In a drone's spray head this piece hangs below the motor, holds the lower bearing of a spindle that turns at up to 16,000 rpm, and leads 10 litres a minute of crop chemical onto a spinning disc whose upper face lies 96 mm below the motor's face, which is the datum. The motor is 42 mm across, with a 14 mm pilot and three M3 threads on a 12.5 mm radius; a bearing carrier of 36 mm diameter, with an O-ring and a groove for a set screw 59 to 62 mm down, sits 56 to 68 mm down and must come out from below; the liquid enters through an R 1/8 elbow at 77 mm, rising outward at 20°; and a housing with a 62.8 mm bore and 68 mm outside joins from above with three M3 screws, evenly spaced, which enter from the side 4.5 mm above the datum, one of them opposite the inlet. Any liquid that reaches the motor must run out, and 1,200 are needed a year.

Motor and lower bearing must share one axis at 16,000 rpm, so the piece that joins them is turned. Aluminium 6061-T6 is light under an arm and cuts well; anodising protects it.

The pilot's hole and the carrier's 36 mm seat are cut in line. Below the seat the bore opens to 37 mm, so the carrier slides in freely until its last 13 mm, and a set screw from the side keeps it. The elbow's stem reaches up to 3 mm into this bore and blocks the carrier, so the elbow is screwed in after the carrier and must come out before it. The neck is 42 mm outside and ends 88 mm down, 8 mm above the disc. The motor stands on a 5 mm floor and is screwed from below, through the bore.

At the top a flange of 68 mm meets the housing, with a spigot of 62.4 mm inside it and three tapped holes. Two 3 mm drains pass the flange beside the motor's foot.

The inlet's thread has only the 2.5 mm wall to hold in, about three turns on the slant. That suits a low pressure, but the elbow must not be used as a handle.

The model, in CadQuery:

```python
"""Atomizer neck. z runs up, from an origin on the axis of the drone's arm; the motor's face, the datum, lies at z = -226. The inlet is toward +x."""

import math
import cadquery as cq

PIPE_THREAD = 9.73  # ISO 7-1, size 1/8
PITCH = {3: 0.5, PIPE_THREAD: 0.907}  # ISO metric coarse threads, and the pipe thread
CLEAR = {3: 3.4}  # ISO 273 medium


def sin(a):
    return math.sin(math.radians(a))


def cos(a):
    return math.cos(math.radians(a))


def ring(r, count, start=0):
    return [(r * cos(start + 360 * k / count), r * sin(start + 360 * k / count)) for k in range(count)]


SHELL_END = -226
SHELL_D = 68
NECK_D, NECK_END, NECK_FLOOR, NECK_SPIGOT, NECK_BORE, CARRIER_D, CARRIER_Z = 42, -314, -231, -217, 35, 36, (-294, -282)
NECK_SKIN = [(NECK_D / 2 - 0.5, NECK_END), (NECK_D / 2, NECK_END + 0.5), (NECK_D / 2, -238), (31, -235), (SHELL_D / 2, -232), (SHELL_D / 2, SHELL_END), (31.2, SHELL_END), (31.2, NECK_SPIGOT - 0.6), (30.6, NECK_SPIGOT)]
NECK_CUP, NECK_HOLE, SPRAY_MOTOR_SCREWS = 52, 14, ring(12.5, 3)  # the motor's pilot sits in a hole that is reamed in line with the carrier's seat
NECK_MOUTH = [(CARRIER_D / 2 + 0.5, NECK_END), (CARRIER_D / 2 + 0.5, CARRIER_Z[0] - 3), (CARRIER_D / 2, CARRIER_Z[0] - 1), (CARRIER_D / 2, CARRIER_Z[1]), (NECK_BORE / 2, CARRIER_Z[1]), (NECK_BORE / 2, NECK_FLOOR)]
SCREW_GROOVE = (17.2, -288, -285)
SHELL_SCREW_Z, SHELL_SCREWS = -221.5, (60, 180, 300)
INLET_Z = -303
INLET_SLANT = 20
INLET_WAY = (cos(INLET_SLANT), 0, sin(INLET_SLANT))
NECK_DRAINS = ring(23.5, 2, 90)  # beside the motor's foot


def turned(points):
    """A half section (radius, place along the axis), revolved about z."""
    return cq.Workplane("XZ").polyline(points).close().revolve(360, (0, 0, 0), (0, 1, 0))


def tapped(at, along, d, depth, tap):
    """A drilled and tapped hole; a thread is plain, at its major diameter."""
    core = d - PITCH[d]
    tip = depth - 0.3 * core
    hole = turned([(0, 0), (d / 2, 0), (d / 2, tap), (core / 2, tap), (core / 2, tip), (0, depth)])
    return hole.val().moved(cq.Location(cq.Plane(origin=at, normal=along)))


inside = [(NECK_CUP / 2, NECK_SPIGOT), (NECK_CUP / 2, SHELL_END), (NECK_HOLE / 2, SHELL_END), (NECK_HOLE / 2, NECK_FLOOR), *NECK_MOUTH[::-1]]
motor_face = cq.Workplane("XY", origin=(0, 0, SHELL_END))

part = (
    turned([*NECK_SKIN, *inside])
    .cut(motor_face.pushPoints(SPRAY_MOTOR_SCREWS).circle(CLEAR[3] / 2).extrude(-7))
    .cut(motor_face.pushPoints(NECK_DRAINS).circle(3 / 2).extrude(-15))
)

for a in SHELL_SCREWS:
    part = part.cut(tapped((31.2 * cos(a), 31.2 * sin(a), SHELL_SCREW_Z), (-cos(a), -sin(a), 0), 3, 8, 7))

inlet = tapped(
    (NECK_D / 2 + 2 * INLET_WAY[0], 0, INLET_Z + 2 * INLET_WAY[2]),
    (-INLET_WAY[0], 0, -INLET_WAY[2]),
    PIPE_THREAD, 13, 8.5,
)
carrier_screw = tapped((-SCREW_GROOVE[0] - 4, 0, sum(SCREW_GROOVE[1:]) / 2), (1, 0, 0), 3, 7, 5)

result = part.cut(inlet).cut(carrier_screw)
```
